This lug holds the rear root of a removable wing on the fuselage of a small target airplane. There are two per airplane, 2,000 a year.

Take the axis of the top longeron as datum. That is a 12 mm steel tube with a 1 mm wall, running fore and aft. The wing's fitting is a flat 3 mm steel eye that lies face to face with your part, square to the longeron. Its M6 bolt runs parallel to the longeron, 9.7 mm outboard of the datum and 18.3 mm above it. The wing's end begins just outboard, so stay within 22 mm of the datum on that side.

In a 3 g pull-out the wing pushes inboard on the bolt with up to 950 N. Crews take the wing off often, outdoors, so the bolt must go in without a fight.

The push acts in the plane of the lug, so a flat plate takes it on edge. I cut it by laser from 3 mm S355, which welds to the longeron.

The foot has a half-round seat of 6 mm radius, so it sits astride the upper half of the tube and gets a long curved weld instead of a spot on top. From there the outline runs by tangents from an 11 mm radius to a 9 mm radius round the bolt. The eye ends 18.7 mm outboard, inside the 22 allowed.

Just above the tube the plate is about 24 mm wide. The force acts 12.3 mm higher, so the bending stress is 950 x 12.3 / (3 x 24² / 6) = 41 MPa. The wing's eye lies beside the lug, 3 mm from middle to middle, which adds at most 950 x 3 / (24 x 3² / 6) = 79 MPa. The sum is far below the yield of 355. The hole is 6.6 mm, which lets the M6 bolt find its way when the wing is held up by hand. Edges are tumbled, and the lug is painted after welding.

The model, in CadQuery:

```python
"""Wing lug."""

import math
import cadquery as cq

PLATE = 3  # lugs, tabs and fittings
CLEAR = {2: 2.4, 3: 3.4, 4: 4.5, 5: 5.5, 6: 6.6, 8: 9}  # clearance holes, ISO 273
LONGERON = 12
HALF_WIDTH = 170
DIHEDRAL = 7
ROOT = (194, 17)  # x, z of the chord line at the root
FITTING_Z = 3
STRAP_EYE = 14


def spot(place, *point):
    return (place * cq.Location(point)).toTuple()[0]


def polar(x, y, radius, degrees):
    return x + radius * math.cos(math.radians(degrees)), y + radius * math.sin(math.radians(degrees))


def eyed(eye, end):
    """The outline of a link: two circles (x, y, radius), joined by tangents."""
    (x0, y0, r0), (x1, y1, r1) = eye, end
    along = math.degrees(math.atan2(y1 - y0, x1 - x0))
    spread = math.degrees(math.acos((r0 - r1) / math.hypot(x1 - x0, y1 - y0)))
    return (
        cq.Workplane("XY")
        .moveTo(*polar(*eye, along - spread))
        .lineTo(*polar(*end, along - spread))
        .threePointArc(polar(*end, along), polar(*end, along + spread))
        .lineTo(*polar(*eye, along + spread))
        .threePointArc(polar(*eye, along + 180), polar(*eye, along - spread))
        .close()
    )


wing_place = cq.Location((ROOT[0], 0, ROOT[1]), (0, 1, 0), -DIHEDRAL)
ROOT_EYE = spot(wing_place, -STRAP_EYE, 0, FITTING_Z)
eye_x, eye_y = ROOT_EYE[0] - HALF_WIDTH, ROOT_EYE[2]

# Astride a top longeron at the origin.
result = (
    eyed((0, 2, 11), (eye_x, eye_y, 9))
    .extrude(PLATE)
    .cut(cq.Workplane("XY").center(0, -20).rect(40, 40).extrude(PLATE))
    .cut(cq.Workplane("XY").circle(LONGERON / 2).extrude(PLATE))
    .cut(cq.Workplane("XY").center(eye_x, eye_y).circle(CLEAR[6] / 2).extrude(PLATE))
)
```
